- Upper half of the clamp that holds a welding torch on a robot.
- Datum: the torch's axis; heights are measured up from it.
- The torch's round shank is 40 mm across. The lower half of the clamp is 44 mm long and 56 mm wide, and its flat top lies 0.5 mm below the axis.
- That half has four M4 threads, 26 mm apart along the torch and 48 mm across.
- A sensor lead runs along the middle. Its underside is just over 26 mm above the axis at the front and 27 mm at the rear.
- Load: 100 N sideways at the wire's tip, which lies 38 mm off the torch's axis and tries to turn it in the clamp.
- The torch is taken out and refitted now and then, beside the weld.
- 300 a year.

The tip's 100 N twists the shank with 100 × 0.038 = 3.8 N m. Four M4 screws at only 1 N m pull about 5 kN together. With the shank gripped from both sides, friction holds 2 × 5,000 × 0.15 × 0.02 = 30 N m, so the torch needn't be squeezed hard.

The cap is a plain block with the lower half's length and width, milled from 6061-T6. Its face starts 0.5 mm above the axis. Together with the lower half this leaves a 1 mm gap, so the screws always press on the shank and never just on the block below.

The top is 26 mm above the axis. That leaves 6 mm of metal over the shank and just clears the sensor's lead. The screw heads sit on top, out to the sides of the lead.

The four 4.5 mm holes pass 1.75 mm from the shank's bore and as close to the block's sides, which are the thinnest places.

The part in FreeCAD (millimetres):

```python
"""Torch cap. The torch's axis runs along x at z = 100, so heights above it are z - 100."""

import FreeCAD as App
import Part
from FreeCAD import Vector

X, Z = Vector(1, 0, 0), Vector(0, 0, 1)
CLEARANCE = {3: 3.4, 4: 4.5, 5: 5.5, 6: 6.6, 8: 9, 10: 11, 12: 13.5, 16: 18}


def corners(w, h):
    return [(w / 2, h / 2), (-w / 2, h / 2), (-w / 2, -h / 2), (w / 2, -h / 2)]


TORCH_Z, TORCH_D = 100, 40
HOLDER_W = 56
CLAMP_X, CLAMP_GAP = (52, 96), 0.5
CLAMP_SPOTS, CAP_H = corners(26, 48), 26

length = CLAMP_X[1] - CLAMP_X[0]
middle = sum(CLAMP_X) / 2

part = Part.makeBox(length, HOLDER_W, CAP_H - CLAMP_GAP, Vector(CLAMP_X[0], -HOLDER_W / 2, TORCH_Z + CLAMP_GAP))
torch = Part.makeCylinder(TORCH_D / 2, length + 2, Vector(CLAMP_X[0] - 1, 0, TORCH_Z), X)
holes = [
    Part.makeCylinder(CLEARANCE[4] / 2, CAP_H + 2, Vector(middle + u, v, TORCH_Z - 1), Z)
    for u, v in CLAMP_SPOTS
]

result = part.cut([torch] + holes)
Part.show(result)
```
